The moving half of a steel wrist cuff swings on this hinge, between two fixed side plates.
- The plates are 1.5 mm thick and must end up 2.4 mm apart. Each has a 2.7 mm hole.
- The moving half is 2.2 mm thick and lies between them. It must turn freely through full circles after assembly; its hole will be made to suit. Its end is rounded to a 6.5 mm radius about the hinge.
- The hinge also ties the plates together for good.
- It passes 300 N from the moving half into the two plates, half to each.
- Outside, it lies near bare skin, so it stays within 2 mm of the plates and has no edges.
- Quantity: 40,000 a year.

Closing a plain rivet would squeeze the plates onto the moving half and jam it. So the middle is a shoulder, 4 mm thick and exactly 2.4 mm long. The plates close on the shoulder, and the 2.2 mm part keeps its 0.2 mm of play.

The ends are 2.5 mm, to drop into the 2.7 mm holes. Each takes 150 N in shear over 4.9 mm², which is 31 MPa. The shoulder leaves a ledge of about 0.65 mm round each hole for the plate to sit on.

Cold heading makes the shoulder without cutting and suits 40,000 a year. The steel is soft C10C, because both ends are upset after the plates are on. The heads become low domes, 4.4 mm across and 1.5 mm high, smooth to the skin. The finish is barrel-plated zinc, 5 µm thick and passivated without chromium(VI). Nickel won't do here: it can bring out a rash on skin that it touches, and it cracks as the 2.5 mm ends spread to 4.4 mm. Where the upsetting cracks the zinc, it still protects the steel beside it from rust.

The part in CadQuery (millimetres):

```python
"""Pivot rivet."""
# Finish: barrel-plated zinc, 0.005 mm, passivated without chromium(VI); no nickel, as the heads lie near skin

import math

import cadquery as cq

CHEEK_T = 1.5
SHEET = 1.2
GAP = 2 * SHEET  # between the plates: twice the thickness of a sheet
CASE_T = GAP + 2 * CHEEK_T
RIVET_D = 2.5
RIVET_HEAD_D = 4.4
RIVET_HEAD_H = 1.5
PIVOT_D = 4
end_d = RIVET_D
shoulder_d = PIVOT_D
head_d = RIVET_HEAD_D
head_h = RIVET_HEAD_H

# radius of the domed head, and a point halfway out along its arc
dome_r = ((head_d / 2) ** 2 + head_h**2) / (2 * head_h)
mid_x = head_d / 4
mid_z = head_h - dome_r + math.sqrt(dome_r**2 - mid_x**2)

head = (
    cq.Workplane("XZ")
    .moveTo(0, head_h)
    .threePointArc((mid_x, mid_z), (head_d / 2, 0))
    .lineTo(0, 0)
    .close()
    .revolve(360, (0, 0), (0, 1))
)

middle = cq.Workplane("XY", origin=(0, 0, -CASE_T / 2))

result = (
    middle.cylinder(CASE_T, end_d / 2)
    .union(middle.cylinder(GAP, shoulder_d / 2))
    .union(head)
    .union(head.mirror("XY", (0, 0, -CASE_T / 2)))
)
```
